A 45 kg transformer hangs under the side of a rail cart in a cradle with four posts. The outer posts hang from the skirt. The inner ones come up where the frame has nothing to hold them, and this member, one for each, fills that gap.

- Datum: the girder's outer face, and the frame's underside.
- The girder's lower corner is rounded to 20, so its outer face is flat only from 20 above the underside.
- The skirt's lower flange ends 365 from the datum. Its edge is 10 thick and flush with the underside.
- The post is 40 mm square, centred 80 from the datum, and its top is level with the underside.
- It pulls down with 170 N at rest; allow 500 N for rail joints.
- 120 a year, welded in and painted with the frame.

Strength hardly matters here. 500 N at 80 from one end of a 365 span bends it with 31 N m, which is about 5 MPa in a 40 × 40 × 4 square tube.

What matters is the joints. A tube as wide as the post takes the post's end edge to edge on its underside. Its own lower face lies flush with the frame's underside, so its end meets the 10 mm edge of the skirt's flange and can be welded there. At the other end only the upper 20 butts against the girder; below that the girder's corner curves away, and the gap grows to 20 at the underside. So that end is welded across the top and down the upper half of both sides, and the gap is left open. Even if this weld alone held the post, 500 N at 80 is 40 N m, which puts about 65 MPa on a 3 mm throat; in S235 it may carry some 200.

So it is a plain length of S235 tube, sawn square to 365, with no holes. A lighter section would save a few hundred grams and add one more size to the rack.

CAD program (FreeCAD, mm):

```python
"""Cradle header. It lies along z, with the origin at its middle; either end can go to the girder."""

import FreeCAD as App
import Part
from FreeCAD import Vector

BEARING_X = 585
DECK_W = 2200
BEAM_FLANGE = 75
GIRDER_W = 150
TUBE, TUBE_WALL, TUBE_R = 40, 4, 6
HEADER_L = DECK_W / 2 - BEAM_FLANGE - BEARING_X - GIRDER_W / 2


def rounded_bar(width, height, radius, length):
    bar = Part.makeBox(width, height, length, Vector(-width / 2, -height / 2, -length / 2))
    corners = [e for e in bar.Edges if e.BoundBox.ZLength > length / 2]
    return bar.makeFillet(radius, corners)


def box_tube(width, height, wall, radius, length):
    outer = rounded_bar(width, height, radius, length)
    inner = rounded_bar(width - 2 * wall, height - 2 * wall, radius - wall, length)
    return outer.cut(inner)


length = HEADER_L

result = box_tube(TUBE, TUBE, TUBE_WALL, TUBE_R, length)
Part.show(result)
```
